A welded metal bellows seals the moving stem of a slit valve. This is its fixed end, which must come off the valve's bonnet for service and still be tight at 1e-6 Pa.

From the floor of the bonnet's pocket: the pocket is 64 square with 7 mm corner radii and 9 deep, around a 43 bore, with four M4 threads 6.2 deep on 51 x 51. The bellows is 61 outside and 41 inside, of 0.1 mm plies, and its end ply lies 10 behind the pocket floor. It is joined at its outer edge. A 35 mm stem runs through and moves up to 2.5 mm off centre here. Inside is vacuum, outside is air at up to 60 °C. 300 a year.

The end ply is only 0.1 mm thick, so a heavy ring would draw the heat out of the weld. I leave a lip 0.8 thick and 2 mm deep at the 61 mm edge, with a 1.5 mm groove behind it. 316L welds well and suits vacuum.

The plate is 63.6 square and 7 thick, milled to drop into the pocket, with a round boss 3 mm higher that lifts the weld lip to the bellows. M4 heads on the 51 x 51 pattern clear that boss by about 2 mm. In the front face a groove 1.9 deep takes a 45 x 2.5 O-ring, squeezed 24% when the metal faces meet. That makes the joint demountable. The 43 mm bore leaves the leaning stem 1.5 mm.

CAD program (FreeCAD, mm):

```python
"""Bellows flange."""

import FreeCAD as App
import Part
from FreeCAD import Vector

SIDES = (-1, 1)
CLEAR = {3: 3.4, 4: 4.5, 5: 5.5, 6: 6.6, 8: 9}
BONNET_BORE = 43
NEST = 64
NEST_R = 7
BELLOWS_OD = 61
RING_W, RING_T, RING_BOSS, RING_HOLES = NEST - 0.4, 7, 3, (51, 51)
LIP_T, LIP_GAP, LIP_ROOT = 0.8, 1.5, 57
RING_SEAL = 45
RING_GROOVE_W = 3.3
RING_GROOVE_H = 1.9


def corners(across, up):
    return [(a * across / 2, b * up / 2) for a in SIDES for b in SIDES]


def make_ring(outer, inner, height):
    return Part.makeCylinder(outer / 2, height).cut(Part.makeCylinder(inner / 2, height))


height = RING_T + RING_BOSS

plate = Part.makeBox(RING_W, RING_W, RING_T, Vector(-RING_W / 2, -RING_W / 2, 0))
plate = plate.makeFillet(NEST_R, [e for e in plate.Edges if e.BoundBox.ZLength > RING_T / 2])
ring = plate.fuse(Part.makeCylinder(BELLOWS_OD / 2, height)).removeSplitter()

lip_gap = make_ring(BELLOWS_OD, LIP_ROOT, LIP_GAP)
ring = ring.cut(lip_gap.translated(Vector(0, 0, height - LIP_T - LIP_GAP)))
ring = ring.cut(make_ring(RING_SEAL + 2 * RING_GROOVE_W, RING_SEAL, RING_GROOVE_H))
ring = ring.cut(Part.makeCylinder(BONNET_BORE / 2, height + 2, Vector(0, 0, -1)))
for x, y in corners(*RING_HOLES):
    ring = ring.cut(Part.makeCylinder(CLEAR[4] / 2, height + 2, Vector(x, y, -1)))

result = ring.removeSplitter()
Part.show(result)
```
